- One half of an upright tail fin on a helicopter. Two halves close over a flat inner rib.
- The rib is 11.5 mm thick and lies on the fin's middle plane. The other half is this one's mirror image, and the two are glued edge to edge and to the rib.
- Three M5 screws clamp the finished fin to the tailplane's end. Datum: the middle screw. The others are 60 mm forwards and 65 mm aft, on one level line.
- The fin needs at least 0.12 m² of side area. It may reach 400 mm above the screws, where the rotor passes, and 340 mm below.
- A side wind of 30 m/s loads it with about 90 N.
- Sun and rain, -20 to 50 °C.
- Two per aircraft, 60 a year.

The half is a shallow dish, which vacuum forming makes in one pull from thin sheet. ASA is chosen for sun and rain, and is 1.2 mm thick here.

The dish is 7 mm deep outside, so its flat floor lies on the rib with 0.05 mm to spare for glue. From there bevels 13 to 38 mm wide run out to a thin edge. They give the fin its streamlined section, and their slope lets the skin leave the mould without any undercut. At the edge it stops 0.08 mm short of the middle plane, which leaves a 0.16 mm glue line between the halves.

The six-sided outline has 0.135 m². It reaches 354 mm above the screws and 302 mm below, inside both limits. The three screw holes are 5.5 mm and lie over the rib, so the screws clamp solid material and not a hollow shell.

The part in CadQuery (millimetres):

```python
"""Left fin skin. The origin lies 1050 forward of the middle screw, level with it and on the fin's middle plane; x runs forwards and y up.

The heights in FIN are above the ground, where the screws are at TAIL_Z.
"""

import cadquery as cq

TAIL_Z = 620
FIN_T = 14
FIN_SKIN = 1.2
FIN_EDGE = 0.9
GLUE_LINE = 0.16
FIN = [(-1179, 318), (-990, 318), (-941, 612), (-1013, 974), (-1188, 924), (-1184, 612)]  # x, z
FIN_BEVELS = (13, 32, 32, 16, 38, 38)  # width of the bevel at the edge after each corner
FIN_SCREWS = (-990, -1050, -1115)
Z = cq.Vector(0, 0, 1)


def fin_dish(side, drop=0):
    """The solid under one skin of a fin, about the fin's middle plane: x along the aircraft, y up."""
    corners = [cq.Vector(x, z - TAIL_Z, 0) for x, z in FIN]
    inward = [Z.cross(b - a).normalized() for a, b in zip(corners, corners[1:] + corners[:1])]
    insets = [
        (n.cross(Z) * FIN_BEVELS[k - 1] - inward[k - 1].cross(Z) * FIN_BEVELS[k]) * (1 / inward[k - 1].cross(n).z)
        for k, n in enumerate(inward)
    ]
    rings = [
        [
            corner + inset * size + Z * (side * (FIN_EDGE + (FIN_T / 2 - FIN_EDGE) * size - drop))
            for corner, inset in zip(corners, insets)
        ]
        for size in (-0.8, 1)
    ]
    return cq.Workplane(obj=cq.Solid.makeLoft([cq.Wire.makePolygon(ring, close=True) for ring in rings], True))


def fin_outline(height):
    wire = cq.Wire.makePolygon([cq.Vector(x, z - TAIL_Z, height) for x, z in FIN], close=True)
    return wire.fillet2D(4, wire.Vertices())


side = -1

blank = cq.Workplane("XY").newObject([fin_outline(side * GLUE_LINE / 2)]).toPending().extrude(side * FIN_T)
screws = cq.Workplane("XY").pushPoints([(x, 0) for x in FIN_SCREWS]).circle(5.5 / 2).extrude(side * FIN_T)

half = fin_dish(side).cut(fin_dish(side, FIN_SKIN)).intersect(blank).cut(screws)

result = half
```
